Round a hoist's grooved drum runs a two-part ring that travels 22 mm along it as the rope winds; this is the half below the axis, and it must stop a slack rope from climbing out of its groove. The 4 mm rope lies on the drum with its outside at 154 mm diameter, and the grooves' crests are at 150 mm. The upper half ends on the level plane through the drum's axis, is 25 mm wide along the drum, and has an M5 thread 97 mm to each side for screws 30 mm long that come from below. Housing bosses leave 113 mm free to each side at that plane, but on the side where the rope leaves, a 6 mm signal cable passes in front of the boss and leaves 107 mm. From 20 mm below the plane a radius of 130 mm is free. Rope and drum must not be scored if they touch it; 200 are made a year.

A rope can only jump a groove if there is room above it. The bore of 156 mm leaves 1 mm over the rope, a quarter of its diameter, and 3 mm over the drum's crests.

Acetal slides on steel without grease and is softer than rope and drum. The half ring is milled from 25 mm plate, so both flat faces stay as supplied and match the upper half's width.

The ring's wall is 13 mm. At the joint it grows into lugs that reach 104 mm from the axis, 9 mm clear of the bosses and 3 mm clear of the signal cable. They are 16 mm high, which leaves 14 mm of each screw for the thread above. The holes are 5.5 mm, and the screw heads bear on the lugs' flat undersides. Radii of 3.5 mm join lugs and ring, where an end mill can cut them.

CAD program (FreeCAD, mm):

```python
"""Lower guide. Z runs along the drum's axis and Y points up; the joint with the upper half is at y = 0."""

import math
import FreeCAD as App
import Part
from FreeCAD import Vector

CLEAR = {2: 2.4, 3: 3.4, 4: 4.5, 5: 5.5, 6: 6.6, 8: 9, 10: 11, 12: 13.5, 16: 18}
GUIDE_BORE = 156
GUIDE_D = 182
GUIDE_FROM = -17
GUIDE_TO = 8
GUIDE_LUG = 208
GUIDE_LUG_H = 16
GUIDE_SCREW_X = 97

GUIDE_MID = (GUIDE_FROM + GUIDE_TO) / 2


def guide_half():
    outer = GUIDE_D / 2
    inner = GUIDE_BORE / 2
    lug = GUIDE_LUG / 2
    r = 3.5

    # Fillet between the lug's underside and the outer circle
    cy = -GUIDE_LUG_H - r
    cx = math.sqrt((outer + r) ** 2 - cy ** 2)
    tx = cx * outer / (outer + r)
    ty = cy * outer / (outer + r)
    middle = Vector(-cx / (outer + r), 1 - cy / (outer + r), 0).normalize()
    mx = cx + r * middle.x
    my = cy + r * middle.y

    def p(x, y):
        return Vector(x, y, GUIDE_FROM)

    outline = [
        Part.LineSegment(p(inner, 0), p(lug, 0)),
        Part.LineSegment(p(lug, 0), p(lug, -GUIDE_LUG_H)),
        Part.LineSegment(p(lug, -GUIDE_LUG_H), p(cx, -GUIDE_LUG_H)),
        Part.Arc(p(cx, -GUIDE_LUG_H), p(mx, my), p(tx, ty)),
        Part.Arc(p(tx, ty), p(0, -outer), p(-tx, ty)),
        Part.Arc(p(-tx, ty), p(-mx, my), p(-cx, -GUIDE_LUG_H)),
        Part.LineSegment(p(-cx, -GUIDE_LUG_H), p(-lug, -GUIDE_LUG_H)),
        Part.LineSegment(p(-lug, -GUIDE_LUG_H), p(-lug, 0)),
        Part.LineSegment(p(-lug, 0), p(-inner, 0)),
        Part.Arc(p(-inner, 0), p(0, -inner), p(inner, 0)),
    ]
    return Part.Face(Part.Wire([c.toShape() for c in outline]))


guide = guide_half().extrude(Vector(0, 0, GUIDE_TO - GUIDE_FROM))
for s in (1, -1):
    guide = guide.cut(Part.makeCylinder(CLEAR[5] / 2, GUIDE_LUG_H, Vector(s * GUIDE_SCREW_X, 0, GUIDE_MID), Vector(0, -1, 0)))

result = guide
Part.show(result)
```
